Needed: the rear end plate of a stepper motor, 6,000 a year. It carries the rear bearing and a wiring cover. Stations run rearwards from the stator face; angles run anticlockwise from the right, seen from the rear.
- Stator: 109 across, notched corners, bore 68 H6, air gap 0.1 to the rotor; the ring that centres it in position to the bearing seat within 0.02; rotor iron ends 3 mm inside
- Bearing 40 x 12 at stations 2 to 14, free to slide; behind it a 1.9 wave washer (70 N) and 0.5 shim
- Four M6 screws on a 112 circle from 30°, tips at 15.4, 4.2 kN each
- End turns and links: radius 35.6 to 50.3 (twelve flats, one at 0°), back to 15.4
- Three 2 mm leads on radius 37.8, at 253°, 283° and 313°, in a silicone grommet that snaps into a 4 mm window in a 2.5 mm web; its flange, 5 wide, lies on the back
- Cover: bore 81, an 18 mm channel at 90°, M4 screws on a 55 circle at 30°, 150°, 210° and 330°
- M4 earth point inside

I die cast this in A380 and turn everything that centres in one chucking: the stator face, a 67.98 mm ring that enters the bore by 2 mm, and the 40.01 mm bearing seat. The ring, held to js6, has at most 0.05 mm of play in the bore. With its own 0.02 mm position tolerance, the stator can sit up to 0.034 mm off the seat's axis, which the 0.1 mm air gap allows. The seat ends at station 16.4, which sets the wave washer at its working height.

The tie threads run through the full 19 mm, so about 15 mm of each screw engages. A 2.5 mm web leaves 16.5 mm of depth for end turns and links.

Six ribs join the bearing hub to the centring ring. Four take the cover's threads and the one at the top takes the earth thread, under a pad machined bare. Draft makes the ribs over 6 mm wide where the threads lie.

On the back, a low ring fits the cover's bore, and a 17.6 mm lug in the channel sets its angle. A curved window, 4 mm wide, lets the leads out.

The model, in build123d:

```python
"""Rear shield."""

import math
from build123d import *

CORE_Z = 21
SHEET = 0.5
STATOR_SHEETS = 300
CORE_L = STATOR_SHEETS * SHEET
CORE_END = CORE_Z + CORE_L
REAR_L = 19
FLANGE = 110
RIB_ANGLES = range(30, 360, 60)
CORE_W = 109
LOBE_W = 72
LOBE_R = 2.5
NOTCH_R = 11
TIE_CIRCLE = 112
TIE_ANGLE = 30
TIE_THREAD = 6
STOCK = 0.5  # machining stock
CORE_STOCK = 0.3  # at the mouth of a cored hole
DRAFT_OUT = 1.5
DRAFT_IN = 2.5
DRAFT_SHORT = 3.5
CAST_R = 1
ROOM_FLAT = 51  # room for the end turns
ROOM_CORNERS = [(ROOM_FLAT, 22.8, 2), (45.7, 22.8, 3), (37.4, 37.4, 5), (33, 43, 5), (33, ROOM_FLAT, 2.5)]  # one quarter, round its tie boss
REGISTER_D = 67.98  # enters the stator bore
REGISTER_L = 2
REGISTER_RUNOUT = 0.5
LEAD_IN = 0.5
EDGE_BREAK = 0.3
REAR_W = 108.6
REAR_EDGE_R = 1.5
REAR_WEB = 2.5
REAR_HUB = ((23, 31.2), 5.5, 2.5)  # the ribs take the threads of cover and earth
REAR_RECESS = (28, 0.5)  # in the floor of the bearing seat: diameter, depth
WINDOW_R = 37.8  # for the phase leads
WINDOW_W = 4
WINDOW_ANGLES = (246, 319)
SPIGOT_RADII = (38.3, 40.3)  # centres the cover
SPIGOT_H = 2
SPIGOT_GAP = (239, 326)
SPIGOT_LUG = (17.6, 5, 1)  # enters the channel under the connector pad
COVER_CIRCLE = 55
COVER_ANGLES = (30, 150, 210, 330)
EARTH_ANGLE = 90
EARTH_PAD = (10, 1)  # diameter, height
COVER_THREAD = 4
COVER_THREAD_L = 9
COVER_DRILL_D = 3.3
COVER_DRILL_L = 11
BORE_D = 68
REAR_BEARING = (17, 40, 12, 24.4)
SEAT_PLAY = 0.01
REAR_BEARING_Z = CORE_END + 2
WAVE = (39.6, 33.2, 0.5, 1.9)  # outside, inside, sheet, working height
SHIM = (39.8, 28, 0.5)  # DIN 988
WAVE_Z = REAR_BEARING_Z + REAR_BEARING[2]
REAR_SEAT_L = WAVE_Z + WAVE[3] + SHIM[2] - CORE_END
ON_FLOOR = (Align.CENTER, Align.CENTER, Align.MIN)
HANGING = (Align.CENTER, Align.CENTER, Align.MAX)


def slope(degrees):
    return math.tan(math.radians(degrees))


def turned(x, y, degrees):
    c, s = math.cos(math.radians(degrees)), math.sin(math.radians(degrees))
    return x * c - y * s, x * s + y * c


def rounded_outline(corners):
    """A face from corners (x, y) or (x, y, radius)."""
    with BuildSketch(mode=Mode.PRIVATE) as outline:
        with BuildLine():
            Polyline(*[c[:2] for c in corners], close=True)
        make_face()
        for radius in sorted({c[2] for c in corners if len(c) > 2}):
            spots = [Vector(c[:2]) for c in corners if c[2:] == (radius,)]
            fillet([v for v in outline.vertices() if any((Vector(v) - p).length < 1e-4 for p in spots)], radius)
    face = outline.face()
    return face if face.normal_at().Z > 0 else -face


def revolved(points):
    """A solid of revolution about Z from corners (radius, z) or (radius, z, rounding)."""
    with BuildPart(mode=Mode.PRIVATE) as solid:
        with BuildSketch(Plane.XZ):
            add(rounded_outline(points))
        revolve(axis=Axis.Z)
    return solid.part


def drafted(sketch, z0, z1, draft, end_radius=0):
    """Each face of the sketch drawn from z0 to z1, narrowing by the draft, with its far edge rounded."""
    solids = []
    for face in sketch.faces():
        face = Pos(0, 0, z0) * (face if face.normal_at().Z * (z1 - z0) > 0 else -face)
        solid = Solid.extrude_taper(face, (0, 0, z1 - z0), draft)
        if end_radius:
            solid = solid.fillet(end_radius, solid.faces().sort_by(Axis.Z)[-1 if z1 > z0 else 0].edges())
        solids.append(solid)
    return solids


def body_corners(width):
    """The square with four notched corners."""
    flat, lobe = width / 2, (LOBE_W + width - CORE_W) / 2
    return [(*turned(x, y, a), r) for a in range(0, 360, 90) for x, y, r in ((flat, lobe, LOBE_R), (lobe, lobe, NOTCH_R), (lobe, flat, LOBE_R))]


def sectors(radii, rib, corner):
    """Six pockets between two circles, parted by ribs."""
    with BuildSketch(mode=Mode.PRIVATE) as pockets:
        Circle(radii[1])
        Circle(radii[0], mode=Mode.SUBTRACT)
        for angle in RIB_ANGLES[:3]:
            Rectangle(3 * radii[1], rib, rotation=angle, mode=Mode.SUBTRACT)
        fillet([v for v in pockets.vertices() if abs(v.Y) > 1e-4], corner)
    return pockets.sketch


def discs(spots, diameter):
    with BuildSketch(mode=Mode.PRIVATE) as circles:
        with Locations(*spots):
            Circle(diameter / 2)
    return circles.sketch


TIES = [turned(TIE_CIRCLE / 2, 0, TIE_ANGLE + a) for a in range(0, 360, 90)]
COVER_SCREWS = [turned(COVER_CIRCLE / 2, 0, a) for a in COVER_ANGLES]
EARTH = turned(COVER_CIRCLE / 2, 0, EARTH_ANGLE)
RING_R = BORE_D / 2 + 0.4  # the register ring as cast, at its tip


def register_cut(face_z, way):
    """What the lathe takes off a shield on the stator's side; way points into the stator."""
    r, tip = REGISTER_D / 2, face_z + way * REGISTER_L
    root, far = face_z - way * REGISTER_RUNOUT, tip + way * 2
    return revolved([(0, far), (0, tip), (r - LEAD_IN, tip), (r, tip - way * LEAD_IN), (r, root), (r + 2, root), (r + 2, face_z), (FLANGE, face_z), (FLANGE, far)])


def room_outline():
    return rounded_outline([(*turned(x, y, a), r) for a in range(0, 360, 90) for x, y, r in ROOM_CORNERS])


def hub_and_room(mouth, floor, tip):
    """The hub of a shield, and the room round it for the end turns."""
    hub, = drafted(discs([(0, 0)], 2 * RING_R), tip, floor + math.copysign(STOCK, floor - mouth), -DRAFT_OUT)
    room = (drafted(room_outline(), mouth, floor, DRAFT_IN)[0] - hub).solid()
    return hub, room.fillet(CAST_R, room.faces().sort_by(Axis.Z)[-1 if floor > mouth else 0].edges())


def lead_window(width):
    with BuildSketch(mode=Mode.PRIVATE) as window:
        with BuildLine(mode=Mode.PRIVATE) as arc:
            CenterArc((0, 0), WINDOW_R, WINDOW_ANGLES[0], WINDOW_ANGLES[1] - WINDOW_ANGLES[0])
        SlotArc(arc.edge(), width)
    return window.sketch


def make_rear_casting():
    face, tip, floor = -STOCK, -REGISTER_L - STOCK, REAR_L - REAR_WEB
    hub, room = hub_and_room(face, floor, tip)
    with BuildPart() as casting:
        add(drafted(rounded_outline(body_corners(REAR_W)), face, REAR_L, DRAFT_OUT, REAR_EDGE_R))
        # room for the end turns, with the ribbed hub
        add(hub)
        add(room, mode=Mode.SUBTRACT)
        add(drafted(sectors(*REAR_HUB), tip, floor - STOCK, DRAFT_IN, CAST_R), mode=Mode.SUBTRACT)
        add(drafted(discs([(0, 0)], REAR_BEARING[1] - 2 * CORE_STOCK), tip, REAR_SEAT_L - STOCK, DRAFT_IN), mode=Mode.SUBTRACT)
        add(drafted(discs([(0, 0)], REAR_RECESS[0]), REAR_SEAT_L - STOCK, REAR_SEAT_L + REAR_RECESS[1], 3 * DRAFT_SHORT, CAST_R / 2), mode=Mode.SUBTRACT)
        # spigot for the cover, open at the lead window, with a lug that clocks the cover
        with BuildPart(mode=Mode.PRIVATE) as spigot:
            (inner, outer), crest, lean = SPIGOT_RADII, REAR_L + SPIGOT_H, SPIGOT_H * slope(2 * DRAFT_SHORT)
            add(revolved([(inner - 1, floor + 1), (outer + 1, floor + 1), (outer + 1, REAR_L), (outer, REAR_L, CAST_R / 2), (outer - lean, crest), (inner + lean, crest),
                          (inner, REAR_L, CAST_R / 2), (inner - 1, REAR_L)]))
            gap = rounded_outline([(0, 0), *[turned(CORE_W, 0, angle) for angle in SPIGOT_GAP]])
            add(drafted(gap, REAR_L + SPIGOT_H, REAR_L, 2 * DRAFT_SHORT), mode=Mode.SUBTRACT)
            with BuildSketch(mode=Mode.PRIVATE) as lug:
                with Locations((0, outer)):
                    RectangleRounded(*SPIGOT_LUG)
            add(drafted(lug.sketch, REAR_L, REAR_L + SPIGOT_H, 2 * DRAFT_SHORT))
        add(spigot.part)
        add(drafted(discs([EARTH], EARTH_PAD[0]), REAR_L, REAR_L + EARTH_PAD[1] + STOCK, 3 * DRAFT_SHORT))
        add(drafted(lead_window(WINDOW_W), REAR_L, floor, 2 * DRAFT_SHORT), mode=Mode.SUBTRACT)
        # cored leads for the tie threads
        core, mouth = (TIE_THREAD - 1) / 2 - CORE_STOCK, TIE_THREAD / 2 + EDGE_BREAK + STOCK
        waist = core - REAR_L / 2 * slope(DRAFT_SHORT)
        tie_lead = revolved([(0, face), (mouth, face), (core, face + mouth - core), (waist, REAR_L / 2), (core, REAR_L), (0, REAR_L)])
        with Locations(*TIES):
            add(tie_lead, mode=Mode.SUBTRACT)
    return casting.part


seat, pad_top = (REAR_BEARING[1] + SEAT_PLAY) / 2, REAR_L + EARTH_PAD[1]
with BuildPart() as shield:
    add(make_rear_casting())
    add(register_cut(0, -1), mode=Mode.SUBTRACT)
    add(revolved([(0, -REGISTER_L), (seat + LEAD_IN, -REGISTER_L), (seat, LEAD_IN - REGISTER_L), (seat, REAR_SEAT_L), (0, REAR_SEAT_L)]), mode=Mode.SUBTRACT)
    with Locations(*TIES):
        Hole(TIE_THREAD / 2)
    with Locations((*EARTH, pad_top)):  # bare face for the earth terminal
        Cylinder(EARTH_PAD[0] / 2, 2 * STOCK, align=ON_FLOOR, mode=Mode.SUBTRACT)
    with Locations(*[(*p, REAR_L) for p in COVER_SCREWS], (*EARTH, pad_top)):
        Cylinder(COVER_THREAD / 2, COVER_THREAD_L, align=HANGING, mode=Mode.SUBTRACT)
        Cylinder(COVER_DRILL_D / 2, COVER_DRILL_L, align=HANGING, mode=Mode.SUBTRACT)

result = shield.part
```
